On a drone's landing gear, level rails carry the load and are joined to the struts by brackets, each with two of these parts, 37 mm apart. The datum is where the two axes cross, with x outward and z up. The strut, 22 mm thick, leans inward by 6° as it rises. Its two clamps take M3 bolts at (−26.6, 42.5) and (−33.2, 105.1). The rail's clamp takes M3 bolts at (−58, 20.5) and (−58, −20.5). In a firm landing the rail pulls down on a bracket with 150 N at x = −58, and also bends it by about 21 N m. There are eight brackets on a craft, so 640 parts a year, and they stand in rain and mud.

With 640 a year and only four holes to place, this is a job for the laser: flat 6061-T6, 1.21 mm thick, and the same part on both sides of every bracket.

The bolts of the rail's clamp carry the most. They are 41 mm apart, so 21 N m makes about 510 N on each, or 255 N on each plate. On 3 × 1.21 mm of hole wall that is 70 MPa, well within the alloy.

The outline follows the forces. It is widest between the rail's clamp and the lower strut clamp, and narrows to 13 mm above the upper one. Its outer edge keeps to the inner side of the strut. The corners are rounded to 2 or 4 mm, and the holes are 3.4 mm.

The model, in build123d:

```python
"""Bracket plate. About the place where the rail's axis meets the strut's. It is drawn lying flat: x points outward, y is the brief's z, and z is the thickness."""

from math import cos, radians, sin
from build123d import *

def sind(angle):
    return sin(radians(angle))


def cosd(angle):
    return cos(radians(angle))


def turned_by(x, y, angle):
    return x * cosd(angle) - y * sind(angle), x * sind(angle) + y * cosd(angle)


CLEAR = {3: 3.4, 4: 4.5, 5: 5.5}  # clearance holes by thread
CHEEK_T = 1.21
SPLAY = 6
CHEEK = [(-65, -57, 2), (-57, -57, 2), (-15, 34, 4), (-24, 120, 4), (-37, 120, 4), (-65, 38, 4)]
CLAMP_S = (45, 108)
CLAMP_REACH = 22
RAIL_CLAMP_X = -58
RAIL_BOLT_Z = 20.5
CHEEK_BOLTS = [*(turned_by(-CLAMP_REACH, s, SPLAY) for s in CLAMP_S), (RAIL_CLAMP_X, RAIL_BOLT_Z), (RAIL_CLAMP_X, -RAIL_BOLT_Z)]


def outline(*corners):
    """A polygon as a sketch; a corner (x, y, r) is rounded."""
    with BuildSketch() as sketch:
        Polygon(*[c[:2] for c in corners], align=None)
        for x, y, r in [c for c in corners if len(c) == 3]:
            fillet(sketch.vertices().sort_by_distance((x, y, 0))[0], r)
    return sketch.sketch


with BuildPart() as plate:
    with BuildSketch():
        add(outline(*CHEEK))
        with Locations(*CHEEK_BOLTS):
            Circle(CLEAR[3] / 2, mode=Mode.SUBTRACT)
    extrude(amount=CHEEK_T)

result = plate.part
```
